Holds the motor that turns a robot's forearm through a toothed belt, inside the elbow. Coordinates are from the forearm's axis, y up, seen from the front.

- Motor: 60 mm square, 1.2 kg, pilot 50 mm, four M5 holes on 70 mm. Its shaft stands at (0, 53.6) when the belt is taut.
- To lay on the belt, the motor must drop 4 mm. To take up stretch, it must rise 1.5 mm.
- Wall in front: two M5 threads at (38, 22) and (38, 42), reached by a straight driver from behind, past the motor.
- An M5 set screw comes from a boss at (63, −2) and points up and inward at 45°. It must lift the motor.
- Belt force at peak: 67 N, 23 mm ahead of the motor's flange.
- Dry, purged inside; 300 a year.

A flat plate does all of this, so it is laser-cut from 6 mm S235, tapped and zinc-plated. It costs no tool.

The motor's screws go into four M5 threads through the plate, and its pilot sits in a 50.4 mm hole. Both clamping slots lie on one side, beside the motor, where the driver can reach their screws. They are 5.5 mm wide with 5.5 mm between end centres, set so that the plate can drop 4 mm and rise 1.5.

The lower corner is cut as a ramp at 45°, square to the set screw. The slots guide the plate upright, so 1 mm of screw lifts the motor by 1.4 mm. One turn of the M5 thread gives about 1.1 mm, fine enough to set a short belt by hand. The clamping screws then hold the setting.

The model, in CadQuery:

```python
"""J4 motor plate."""

import math
import cadquery as cq

M5_CLEAR = 5.5


def polar(r, angle, x=0, y=0):
    return x + r * math.cos(math.radians(angle)), y + r * math.sin(math.radians(angle))


def normals(outline):
    """An outline is a belt round circles (x, y, r), anticlockwise. These are the outward angles of its straight runs."""
    return [math.degrees(math.atan2(b[1] - a[1], b[0] - a[0]) - math.acos((a[2] - b[2]) / math.dist(a[:2], b[:2]))) for a, b in zip(outline, outline[1:] + outline[:1])]


def shape_of(outline):
    """The closed wire of an outline."""
    n = normals(outline)
    x, y, r = outline[0]
    wire = cq.Workplane("XY").moveTo(*polar(r, n[-1], x, y))
    for k, (x, y, r) in enumerate(outline):
        after = outline[(k + 1) % len(outline)]
        middle, end = (polar(r, n[k - 1] + (n[k] - n[k - 1]) % 360 * f, x, y) for f in (0.5, 1))
        wire = wire.threePointArc(middle, end).lineTo(*polar(after[2], n[k], *after[:2]))
    return wire.close()


J45_SERVO_PCD, J45_SERVO_PILOT, J45_SERVO_M = 70, 50, 5
BELT_PITCH = 3
SMALL_TEETH = 30
BIG_TEETH = 44
J4_BELT_TEETH = 73


def pitch_radius(teeth):
    return teeth * BELT_PITCH / (2 * math.pi)


def centres(belt, small, big):
    """The distance at which a belt of so many teeth is taut."""
    c, step = belt * BELT_PITCH / 2, pitch_radius(big) - pitch_radius(small)
    for _ in range(20):
        a = math.asin(step / c)
        c = ((belt - (small + big) / 2) * BELT_PITCH / 2 - a * step) / math.cos(a)
    return c


J4_CENTRES = centres(J4_BELT_TEETH, SMALL_TEETH, BIG_TEETH)
J4_PLATE_T = 6
J4_PLATE_SPOTS = [(38, 22), (38, 42)]  # beside the motor, in line with two plugged holes in the back wall
JACK_ANGLE, JACK_RAMP = 45, 8.5  # a jack screw pushes on a ramp at the plate's lower corner, and sets the belt's tension
J4_EAR = (38, 20.5, 6)
J4_PLATE = [(-24.7, J4_CENTRES - 24.7, 5), J4_EAR, (*polar(JACK_RAMP, JACK_ANGLE, *J4_EAR[:2]), J4_EAR[2]), (39, 48, 6), (24.7, J4_CENTRES + 24.7, 5), (-24.7, J4_CENTRES + 24.7, 5)]
SLOT_PLAY, J4_SLACK = 1.5, 4  # the motor rises by the first to tension the belt, and drops by the second, so that its pulley enters the loop 1.4 clear of the teeth

plate = (
    shape_of(J4_PLATE)
    .extrude(J4_PLATE_T)
    .pushPoints([(x, y + (J4_SLACK - SLOT_PLAY) / 2) for x, y in J4_PLATE_SPOTS])
    .slot2D(J4_SLACK + SLOT_PLAY + M5_CLEAR, M5_CLEAR, 90)
    .cutThruAll()
    .center(0, J4_CENTRES)
    .circle(J45_SERVO_PILOT / 2 + 0.2)
    .cutThruAll()
    .polarArray(J45_SERVO_PCD / 2, 45, 360, 4)
    .circle(J45_SERVO_M / 2)
    .cutThruAll()
)

result = plate
```
